A spreader's gate swings under a deck, round the same axis as a spinning disc's shaft. This piece is the gate's bearing and holds it up.
- Deck: 3 mm thick, with a 12 mm hole. A motor sits flat on its top, so nothing may stand proud there.
- Gate: 2 mm thick steel with a 14 mm bore, just under the deck. It must turn freely but not rattle or let granules creep in above it.
- Shaft: 6 mm, turning at 1,200 rpm through the middle without touching.
- Side load from the gate: up to 150 N. The gate moves through 60°, slowly and often.
- Fertiliser dust, no greasing.
- Quantity: 100 a year.

The gate needs a journal, a ledge to ride on and a way through for the shaft. All are round, so one turned piece does it. Phosphor bronze runs against steel without grease at this slow pace, but it does not stand the fertiliser: damp ammonium salts corrode copper alloys, and the gate would wear loose or stick. So the bush is turned from Nitronic 60 stainless steel, which resists these salts and runs dry on steel without galling.

The upper spigot, 11.96 mm, is bonded into the deck and ends 0.1 mm below its top, clear of the motor. Below it a step of 13.94 mm bears against the deck's underside and sets the height. The step is 2.15 mm long, so the 2 mm gate has 0.15 mm of play between deck and flange: free to turn, but too tight for granules.

150 N on 13.94 × 2 mm is 5.4 MPa, light for Nitronic 60. The flange is 20 mm across and 2 mm thick, and carries the gate 3 mm all round its bore. A 7 mm bore clears the shaft by 0.5 mm.

CAD program (CadQuery, mm):

```python
"""Gate bush, turned from Nitronic 60 stainless steel."""

import cadquery as cq

DECK_T = 3
GATE_T = 2
GATE_GAP = 0.15
BUSH_D, BUSH_PLAY, BUSH_FLANGE, BUSH_BORE = 12, 0.04, (20, 2), 7
GATE_BORE = 14
GATE_PLAY = 0.06

BUSH_STEP = GATE_T + GATE_GAP
BUSH_H = BUSH_STEP + DECK_T - 0.1
BUSH_OUTSIDE = [((BUSH_D - BUSH_PLAY) / 2 - 0.3, BUSH_H), ((BUSH_D - BUSH_PLAY) / 2, BUSH_H - 0.3), ((BUSH_D - BUSH_PLAY) / 2, BUSH_STEP),
                ((GATE_BORE - GATE_PLAY) / 2, BUSH_STEP), ((GATE_BORE - GATE_PLAY) / 2, 0), (BUSH_FLANGE[0] / 2, 0), (BUSH_FLANGE[0] / 2, -BUSH_FLANGE[1])]


def make_gate_bush():
    """Bonded into the deck up to its step; the gate turns on it and rides on its flange."""
    return (
        cq.Workplane("XZ")
        .polyline([*BUSH_OUTSIDE, (BUSH_BORE / 2, -BUSH_FLANGE[1]), (BUSH_BORE / 2, BUSH_H)])
        .close()
        .revolve(360, (0, 0, 0), (0, 1, 0))
    )


result = make_gate_bush()
```
